Front overlay for a laboratory heater's control panel, 4,000 a year. It covers the panel, keeps liquid out and passes the finger's push to four switches.

It lies in a recess 171 x 59 mm with 6 mm corners. Measured from the recess's centre, a display shows through a 114 x 22 mm window, 12 mm up; a clear filter behind already closes that window. The switches stand at x ±14 and ±42, 14 mm down, each in a 20 mm hole. Their tips are 0.3 mm above the recess floor at rest and travel 0.25 mm at 1.6 N. The overlay must not hold them down.

Users wear gloves and should need no more than 5 N. The panel is wiped daily with 70% ethanol.

The film has to flex at each press and withstand ethanol, so I use polyester, 0.28 mm thick. At 170 x 58 mm it has 0.5 mm of play all round in its recess.

A flat film would lie on the switch tips, which stand 0.3 mm proud. Each key is therefore embossed 0.4 mm high, which leaves 0.1 mm of air above the tip and gives a gloved finger an edge to feel. The key's top is 12 mm across and its foot 12.8 mm, so a free ring of film 3.6 mm wide remains in the 20 mm hole and can bend. Total force should be about 3 N, to be tested.

The keys are embossed hot over a tool; then the outline and the window are trimmed on a router. The window is cut right through, since the filter seals it from behind.

The model, in CadQuery:

```python
"""Overlay. It seals the front: the keys are embossed in it, and are free of adhesive over the bezel's holes"""

import cadquery as cq

OVERLAY, OVERLAY_R, FILM = (170, 58), 6, 0.28
WINDOW = (114, 22)
WINDOW_R = 1
DISPLAY_UP = 12
KEYS = [-42, -14, 14, 42]
KEY_UP = -14
KEY_D = 12
KEY_H = 0.4

window = (
    cq.Workplane("XY")
    .center(0, DISPLAY_UP)
    .rect(*WINDOW)
    .extrude(FILM)
    .edges("|Z")
    .fillet(WINDOW_R)
)

key = cq.Solid.makeCone(KEY_D / 2 + KEY_H, KEY_D / 2, KEY_H)
keys = (
    cq.Workplane("XY")
    .pushPoints([(x, KEY_UP) for x in KEYS])
    .eachpoint(lambda loc: key.moved(loc))
)

overlay = (
    cq.Workplane("XY")
    .rect(*OVERLAY)
    .extrude(FILM)
    .edges("|Z")
    .fillet(OVERLAY_R)
    .cut(window)
    .union(keys.translate((0, 0, FILM)))
    .cut(keys)
)

result = overlay
```
